A tube is wanted that guides the sliding rod of a small linear motor and also sets the preload of its bearings. Take the end of the motor's pilot as zero. The tube screws into an M14 × 0.75 thread that runs 4.2 mm down from there, and its lower end presses a spring washer at -6.0 mm with 40 N, to be set within a few hundredths of a millimetre. A lock nut with 4 mm of the same thread sits on the pilot. A plastic bush, 8 mm long, is moulded into the upper end with its outer face at 37 mm; it brings 15 N sideways, 133 N along the axis and 140 N mm of torque. A 9 mm clip on the rod travels inside, below the bush. The tube is visible on a bench instrument, and 3,000 are made a year.

The clip fixes the bore: 9.8 mm leaves it 0.4 a side. With the M14 thread outside, the wall is 2.1 mm, and 1.55 at the thread's relief, ample for 15 N at the nose. I turn the tube from 6061-T6 and anodise it black for its looks.

It is 43.5 mm long, from the washer to 0.5 mm past the bush, so the bush's face is sheltered. The thread is 10.7 mm long and serves both the motor and the lock nut; a 12.9 mm relief ends it.

Preload is set by angle: 30° of a 0.75 mm pitch is 0.06 mm. Two spanner notches at the nose, 3.3 wide and 0.5 deep, turn the tube without marking it.

Four 3.7 mm cross holes, 3.8 mm below the nose, let the bush's plastic flow in and lock it against thrust and torque. They lie 52° either side of the notches and so clear them.

The model, in OpenSCAD:

```openscad
// Guide sleeve. Its lower end, on the washer, lies on z = 0, so the pilot's end is at z = 6.0.
//
// BODY_L, FRONT_BEARING_Z, SLEEVE_Z and NOSE_Z count from the motor's rear face.

$fn = 96;

LEAD_IN = 0.3;
EDGE = 0.2;
THREAD_CHAMFER = 0.5;
BODY_L = 45;
BEARING_W = 4;
FRONT_BEARING_Z = 36.6;
WASHER_H = 0.41;
SLEEVE_D = 14;
SLEEVE_BORE = 9.8;
SLEEVE_REACH = 39.5;  // over the motor's mounting face, which lies 2 below the pilot's end
SLEEVE_THREAD_L = 10.7;
SLEEVE_RELIEF_D = 12.9;
SLEEVE_RELIEF_W = 1.5;
SPANNER_W = 3.3;
SPANNER_L = 5.5;
SPANNER_DEPTH = 0.5;
PLUG_D = 3.7;
PLUG_DOWN = 3.8;
PLUG_ANGLE = 52;  // to each side of a spanner notch
NOSE_Z = BODY_L + SLEEVE_REACH;
SLEEVE_Z = FRONT_BEARING_Z + BEARING_W + WASHER_H;
SLEEVE_L = NOSE_Z - SLEEVE_Z;
PLUG_ANGLES = [for (side = [0, 180], way = [1, -1]) side + way * PLUG_ANGLE];

module turned_sleeve() {
    r = SLEEVE_D / 2;
    bore_r = SLEEVE_BORE / 2;
    relief_r = SLEEVE_RELIEF_D / 2;
    rotate_extrude()
        polygon([
            [bore_r + LEAD_IN, 0],
            [r - THREAD_CHAMFER, 0],
            [r, THREAD_CHAMFER],
            // Thread relief, just above the lock nut's thread
            [r, SLEEVE_THREAD_L],
            [relief_r, SLEEVE_THREAD_L],
            [relief_r, SLEEVE_THREAD_L + SLEEVE_RELIEF_W],
            [r, SLEEVE_THREAD_L + SLEEVE_RELIEF_W],
            [r, SLEEVE_L - EDGE],
            [r - EDGE, SLEEVE_L],
            [bore_r + EDGE, SLEEVE_L],
            [bore_r, SLEEVE_L - EDGE],
            [bore_r, LEAD_IN]
        ]);
}

module plug_holes(z) {
    for (a = PLUG_ANGLES)
        translate([0, 0, z])
            rotate([0, 90, a])
                cylinder(d = PLUG_D, h = SLEEVE_D);
}

module spanner_notches() {
    for (side = [0, 180])
        rotate([0, 0, side])
            translate([SLEEVE_D / 2 - SPANNER_DEPTH, 0, SLEEVE_L])
                rotate([0, 90, 0])
                    linear_extrude(1)
                        hull()
                            for (way = [1, -1])
                                translate([way * (SPANNER_L - SPANNER_W / 2), 0])
                                    circle(d = SPANNER_W);
}

difference() {
    turned_sleeve();
    plug_holes(SLEEVE_L - PLUG_DOWN);
    spanner_notches();
}
```
